- Turns a BT50 tool holder by the notch in its flange. Two sit opposite each other on a 6,000 rpm spindle; 400 a year.
- Datum: the spindle's nose face and axis.
- Spindle slot: 25.42 wide, 12.5 deep, corner radii 0.8, open at the nose's outside, which is 128.57 across.
- An M12 thread in the slot floor, 50.5 from the axis, 21 deep.
- The holder's flange is 100 across and starts 3 ahead of the nose face. Its notch takes a key 25.4 wide that stands 12.5 proud of the nose face and starts no nearer than 36 to the axis.
- Load: 1.2 kN sideways at 43 radius, either way, with shocks from interrupted cuts.
- Nothing may stand out beyond the nose's outside or ahead of the key.
- Coolant and chips.

Shock on a narrow contact asks for a hard flank, so the key is milled from 42CrMo4, hardened and ground to 25.4. Its flank overlaps the holder's from 38 to about 48 from the axis; 1.2 kN on about 90 mm² is 13 MPa.

At 25 long, its outer corners reach 64.27 from the axis, just inside the nose's 64.28. The screw hole has 0.25 of play, so the fitter holds the key inward while tightening.

The slot takes the torque and the screw only holds the key. At 6,000 rpm the 81 g key pulls outward with about 1.6 kN, which the screw's clamping friction must hold. The hole is a close 12.5, so both keys sit at nearly the same radius, for balance.

A counterbore 12.5 deep sinks the screw head. A countersink of 14 at its floor clears the fillet under the head. Chamfers of 0.8 clear the slot's corner radii.

The part in build123d (millimetres):

```python
"""Drive key. The origin is the middle of its front face, 12.5 ahead of the nose face and 50.5 from the spindle's axis; Z points ahead, away from the spindle, and Y lies along the radius."""

from build123d import *

DOG_W = 25.4
DOG_L = 25
DOG_H = 25
DOG_CHAMFER = 0.8
DOG_CBORE = 20
DOG_HOLE = 12.5
DOG_SINK = 14  # countersink that clears the fillet under the ISO 4762 head
TOP = (Align.CENTER, Align.CENTER, Align.MAX)

with BuildPart() as key:
    Box(DOG_W, DOG_L, DOG_H, align=TOP)
    chamfer(key.edges().group_by(Axis.Z)[0] + key.edges().group_by(Axis.Z)[-1], DOG_CHAMFER)
    CounterBoreHole(DOG_HOLE / 2, DOG_CBORE / 2, DOG_H / 2)
    with Locations((0, 0, -DOG_H / 2)):
        CounterSinkHole(DOG_HOLE / 2, DOG_SINK / 2, counter_sink_angle=90)

result = key.part
```
